In a toy's gear train, this gear takes the motion from the fine-toothed half to the last, slow wheel. It runs loose on a fixed 2 mm steel axle at about 38 rpm.

Its driver is a 10-tooth pinion, module 0.5, shift +0.3, at 12.5 mm, and the step is 4:1. Its load is a 30-tooth wheel, module 0.8, shift -0.3, at 16 mm, and that step is 3:1. Along the axle, from the end nearest the driver, the driver covers 0 to 2.8 mm. The last wheel lies at 3.8 to 7.3 mm, but an overload clutch can push it 0.8 mm toward the driver, and the teeth must stay in mesh.

Neighbours leave 8.4 mm of length. When that clutch slips, the last wheel takes about 100 mN m. Yearly need: 50,000.

A 4:1 step from ten teeth gives a 40-tooth wheel of module 0.5. A 3:1 step into thirty teeth gives a 10-tooth pinion of module 0.8. I mould both as one acetal piece, gated on its face.

The wheel is 2.4 mm wide. The last wheel can come as close as 3.0 mm, so 0.6 mm remains between them. The pinion fills the rest of the 8 mm length, 5.6 mm, and so the last wheel stays in full mesh while its clutch slips.

At 100 mN m the tooth force is 100 / 12 = 8.3 N, spread over 3.5 mm of coarse tooth. The pinion's root radius is 3.24 mm, which leaves about 2.2 mm of wall round the 2.15 mm bore. Opposite shifts of 0.3 on pinion and wheel strengthen the ten teeth and match both neighbours at the given centres.

CAD program (CadQuery, mm):

```python
"""Slow gear."""

import math
import cadquery as cq

PIN_RUN = 2.15
FINE = 0.5
COARSE = 0.8
PINION_TEETH = 10
WHEEL_TEETH = 40
TOOTH_SHIFT = 0.3
COVER_Y = 25.9
WHEEL_W = 2.4
GEAR_YS = (8.2, 11.2, 14.2, 17.4)


def toward(point, distance, degrees):
    return point[0] + distance * math.cos(math.radians(degrees)), point[1] + distance * math.sin(math.radians(degrees))


def teeth(plane, module, count, shift):
    """Involute teeth of 20 degrees with backlash; the first points along x."""
    pitch_r, pressure = module * count / 2, math.radians(20)
    base_r, root_r, tip_r = pitch_r * math.cos(pressure), pitch_r + module * (shift - 1.25), pitch_r + module * (shift + (0.85 if shift > 0 else 1))

    def involute(r):
        angle = math.acos(min(base_r / r, 1))
        return math.tan(angle) - angle

    def half(r):
        return math.degrees((math.pi / 2 + 2 * shift * math.tan(pressure) - 0.08) / count + involute(pitch_r) - involute(r))

    def at(r, side, k):
        return toward((0, 0), r, k * 360 / count + side * half(r))

    low = max(base_r, root_r)
    middle = (low + tip_r) / 2
    outline = plane.moveTo(*at(low, -1, 0))
    for k in range(count):
        outline = (
            outline.threePointArc(at(middle, -1, k), at(tip_r, -1, k))
            .lineTo(*at(tip_r, 1, k))
            .threePointArc(at(middle, 1, k), at(low, 1, k))
        )
        if low > root_r:
            outline = outline.lineTo(*at(root_r, 1, k)).lineTo(*at(root_r, -1, k + 1))
        if k < count - 1:
            outline = outline.lineTo(*at(low, -1, k + 1))
    return outline.close()


def bore(d, start, end):
    """A bore with a lead-in at its start."""
    way = math.copysign(1, end - start)
    return (
        cq.Workplane("XZ")
        .polyline([(0, start), (d / 2 + 0.3, start), (d / 2, start + way * 0.3), (d / 2, end), (0, end)])
        .close()
        .revolve(360, (0, 0), (0, 1))
    )


length = COVER_Y - 0.5 - GEAR_YS[3]
bore_d = PIN_RUN

wheel = teeth(cq.Workplane("XY"), FINE, WHEEL_TEETH, -TOOTH_SHIFT).extrude(WHEEL_W)
pinion = teeth(cq.Workplane("XY", origin=(0, 0, WHEEL_W)), COARSE, PINION_TEETH, TOOTH_SHIFT).extrude(length - WHEEL_W)

result = wheel.union(pinion).cut(bore(bore_d, 0, length))
```
